The end wheels of a robot's track are moved along a slot to tension it. A distance piece has to hold each wheel's fixed axle off the frame plate, in line with the other wheels.

- Distance from plate to axle end: 6.5 mm.
- An M4 screw passes through plate and spacer into the axle, whose end face is 8 mm across, and 7 mm over its two spanner flats.
- The plate's slot is 4.5 mm wide and 7.5 mm long overall; the screw may sit anywhere in it.
- The track pulls the wheel with up to 53 N, 26 mm out from the plate. The joint must not rock or slip into the slot.
- Quantity: 8,000 a year, for dry indoor use.

What matters is the footing on the slotted plate. With the screw at one end of its slot, the far end is 7.5 − 2 = 5.5 mm from the screw's axis. A sleeve as slim as the axle, 4 mm in radius, would leave part of the slot open. At 12 mm across, the spacer covers it in every position.

The same diameter resists rocking. The wheel's moment is 53 × 26 = 1,380 N mm, and over a 6 mm radius that asks for 230 N of clamping. The axle's end is narrower: 53 × (26 − 6.5) = 1,030 N mm over 3.5 mm, at its flats, asks for 295 N. Slip asks for the most, since the track pulls along the slot: at a friction coefficient of 0.15, 53 / 0.15 = 350 N. An M4 screw tightened to 1 N m gives about 1 / (0.2 × 0.004) = 1,250 N, so the joint holds.

It is a plain ring, so I turn it from 6061 bar, part it off and face the back to get 6.5 mm between parallel ends. The bore is 4.5 mm, and the outer edge is broken by 0.3 mm at one end.

CAD program (CadQuery, mm):

```python
"""Idler spacer."""

import cadquery as cq

SHEET = 2  # deck, side plates, arms and discs
M4_CLEAR = 4.5
LEAD_IN = 0.3
PLATE_Y = 75.5  # outer face
THRUST_H = 4.5
ARM_Y = PLATE_Y + THRUST_H  # inner face
AXLE_Y = ARM_Y + SHEET
IDLER_SPACER_D, IDLER_SPACER_L = 12, AXLE_Y - PLATE_Y

spacer = (
    cq.Workplane("XY")
    .circle(IDLER_SPACER_D / 2)
    .extrude(IDLER_SPACER_L)
    .faces(">Z")
    .edges()
    .chamfer(LEAD_IN)
    .faces(">Z")
    .workplane(centerOption="CenterOfMass")
    .hole(M4_CLEAR)
)

result = spacer
```
